- A drone's leg is bolted under its frame. This part fills the space above, so that both frame plates take the leg's bending and aren't crushed together.
- Plates: 2 mm thick, inner faces 42 mm apart.
- Bolts: two M4 × 55 run through both plates and this part, 16 mm apart across the craft.
- Room from the midpoint between the bolts: 15 mm outward to a side panel, and 16 mm fore and aft to a post.
- Worst landing: twice the craft's weight on one leg. Each part then gets 8.5 N m, which is 530 N of push at one bolt and as much pull at the other.
- Sheltered from rain. Every gram flies.
- 400 a year.

Stock flat bar of 25 × 8 mm already has the right section, so the block is sawn from 6061 and its ends are milled to 42 mm. Parallel ends matter: they set the plates' distance at the leg.

The 25 mm width surrounds both 4.5 mm bolt holes and stays within the 15 mm to the panel. With the bolts clamped, the block and both plates bend as one.

Three 9 mm cross holes between the bolts take out metal that does little. They leave 1.25 mm to each bolt hole. At their middle about 96 mm² of the section remain, 48 on each side, so 530 N give 11 MPa. The bolts' preload comes on top, and 6061 has ample strength for both.

CAD program (FreeCAD, mm):

```python
"""Leg block. Stands between the plates over a leg's socket, so that both plates take the leg's moment."""

import FreeCAD as App
import Part
from FreeCAD import Vector

CLEAR = {2.5: 2.9, 3: 3.4, 4: 4.5, 5: 5.5, 6: 6.6}
FRAME_GAP = 42
LEG_BLOCK = (25, 8)
LEG_SCREW_X = 8
BLOCK_HOLE, BLOCK_HOLE_Z = 9, (9, 21, 33)  # lightening

width, depth = LEG_BLOCK
block = Part.makeBox(width, depth, FRAME_GAP, Vector(-width / 2, -depth / 2, 0))

holes = [
    Part.makeCylinder(CLEAR[4] / 2, FRAME_GAP + 2, Vector(x, 0, -1))
    for x in (-LEG_SCREW_X, LEG_SCREW_X)
]
holes += [
    Part.makeCylinder(BLOCK_HOLE / 2, depth + 2, Vector(0, -depth / 2 - 1, z), Vector(0, 1, 0))
    for z in BLOCK_HOLE_Z
]

result = block.cut(holes)
Part.show(result)
```
